- Holds the front end of a router's left drive screw to the end of a base beam.
- Datum: screw axis; "in" is toward the machine's middle.
- Beam end: 80 × 80, from 23.5 to 103.5 in, 20 below to 60 above. Four M8 threads on a 40 square at its middle; Dowel sockets: 5 mm at 29 in/14.5 below, which locates, and 5.1 mm at 98 in/54.5 above, which only clocks.
- Screw support, from behind: pilot 36 × 17, flange 44 square, four M4 screws on a 44 circle, 8 mm of thread.
- Locknut guard, from the front: same four positions, 6.5 mm of thread.
- Stop post, from behind: M8 stud 14 long, 31 out, 12 below.
- A guide rail on the beam's outer side runs 15 past its end, 40 above the axis.
- Load: 1,940 N along the screw.
- 20 needed a year.

The plate must place the screw accurately beside the beam, so it is milled from 16 mm 6061-T6. The 36 mm seat is bored in the same set-up as the two dowel holes. The dowels are pressed into the plate, and four counterbored M8 screws only clamp it.

At 16 mm, the M4 threads run right through and serve both sides: 8 mm for the support and 6.5 mm for the guard. The support's pilot stands 1 mm out in front.

Beside the beam the plate narrows to an ear 44 high, the size of the support's flange. At the beam's edge the stress is 1,940 × 23.5/(44 × 16²/6) = 24 MPa. The ear reaches 41 mm out, which leaves 6 mm of metal round the post's thread.

Above the ear, the edge lies 1 mm inside the rail's seat, so the rail can run on over it.

The part in CadQuery (millimetres):

```python
"""Front plate left. It lies on its rear face, with the origin on the screw's axis and y upward in the machine; "in" is -x until the mirroring makes it +x."""

import cadquery as cq

PLATE = 16  # aluminium plate, faced on both sides
EDGE_R = 2  # upright corners of the plates
CORNER_R = 4
INSIDE_R = 5
LEAD_IN = 0.5
CLEARANCE = 9  # M8, ISO 273, medium
COUNTERBORE = (14, 9)  # for M8 ISO 4762 heads: across, deep
DOWEL_D = 5
DOWEL_IN = 10
DOWEL_PILOT = 4.8
DOWEL_LEAD_IN = 0.4
CELL = 40
DOWEL_EDGE = 5.5  # from the profile's faces to a dowel in its corner
RAIL_RELIEF = 1  # where a rail runs on over a plate, the plate's edge lies this far under the rail's seat
BLOCK_H = 28
NUT_FLATS = 40
FK_PILOT = 36
FK_CIRCLE = 44
FK_THREAD = 4
POST_THREAD = 8
BASE_W = 600
EAR_OUT, EAR_HALF = 41, 22  # the corner plates' ears, from the screw's axis
POST_AT = (31, -12)
HOLDER_CENTRE = NUT_FLATS / 2
HOLDER_SHIM_T = 0.5  # under each holder; picked from 0.2 to 0.8, to bring the nut in line with its supports
SIDES = (1, -1)
UPRIGHT_IN = BASE_W / 2 + BLOCK_H
UPRIGHT_OUT = UPRIGHT_IN + PLATE
X_SCREW_X = UPRIGHT_OUT - HOLDER_SHIM_T - HOLDER_CENTRE

DOWEL_AT = CELL - DOWEL_EDGE
MEMBER_OUT = BASE_W / 2 - X_SCREW_X
MEMBER_IN = MEMBER_OUT - 2 * CELL
MEMBER_DOWELS = [(MEMBER_OUT - CELL + k * DOWEL_AT, CELL / 2 - k * DOWEL_AT) for k in SIDES]
# corners (x, y, radius), listed anticlockwise
FRONT_OUTLINE = [(MEMBER_IN, -CELL / 2, EDGE_R), (MEMBER_OUT - 10, -CELL / 2, 10), (MEMBER_OUT, -EAR_HALF, 10), (EAR_OUT, -EAR_HALF, CORNER_R), (EAR_OUT, EAR_HALF, CORNER_R),
                 (MEMBER_OUT - RAIL_RELIEF, EAR_HALF, INSIDE_R), (MEMBER_OUT - RAIL_RELIEF, 1.5 * CELL, EDGE_R), (MEMBER_IN, 1.5 * CELL, EDGE_R)]

plate = cq.Workplane("XY").polyline([corner[:2] for corner in FRONT_OUTLINE]).close().extrude(PLATE)
for radius in (EDGE_R, CORNER_R, INSIDE_R, 10):
    spots = [cq.Vector(x, y, PLATE / 2) for x, y, r in FRONT_OUTLINE if r == radius]
    plate = (
        plate.edges("|Z")
        .filter(lambda e: any((e.Center() - spot).Length < 1e-4 for spot in spots))
        .fillet(radius)
    )

# Seat and threads of a flanged screw support, FK12 or FF12; the seat has a lead-in at both ends.
# Threads are plain, at their major diameter.
plate = (
    plate.pushPoints([(0, 0)]).circle(FK_PILOT / 2).cutBlind(PLATE)
    .edges(cq.selectors.RadiusNthSelector(-1)).chamfer(LEAD_IN)
    .polarArray(FK_CIRCLE / 2, 45, 360, 4).circle(FK_THREAD / 2).cutBlind(PLATE)
    .pushPoints([POST_AT]).circle(POST_THREAD / 2).cutBlind(PLATE)
)

# Blind H7 holes for the dowels, with a lead-in; the pilot is drilled deeper
plate = (
    plate.pushPoints(MEMBER_DOWELS).circle(DOWEL_PILOT / 2).cutBlind(DOWEL_IN + 2)
    .pushPoints(MEMBER_DOWELS).circle(DOWEL_D / 2).cutBlind(DOWEL_IN + 1)
    .faces("<Z").edges("%CIRCLE")
    .filter(lambda e: abs(e.radius() - DOWEL_D / 2) < 1e-4)
    .chamfer(DOWEL_LEAD_IN)
)

# Clearance holes with counterbores for socket cap screws
plate = (
    plate.faces(">Z").workplane(origin=(MEMBER_OUT - CELL, CELL / 2, PLATE))
    .rarray(CELL, CELL, 2, 2)
    .cboreHole(CLEARANCE, *COUNTERBORE)
)

result = plate.mirror("YZ")
```
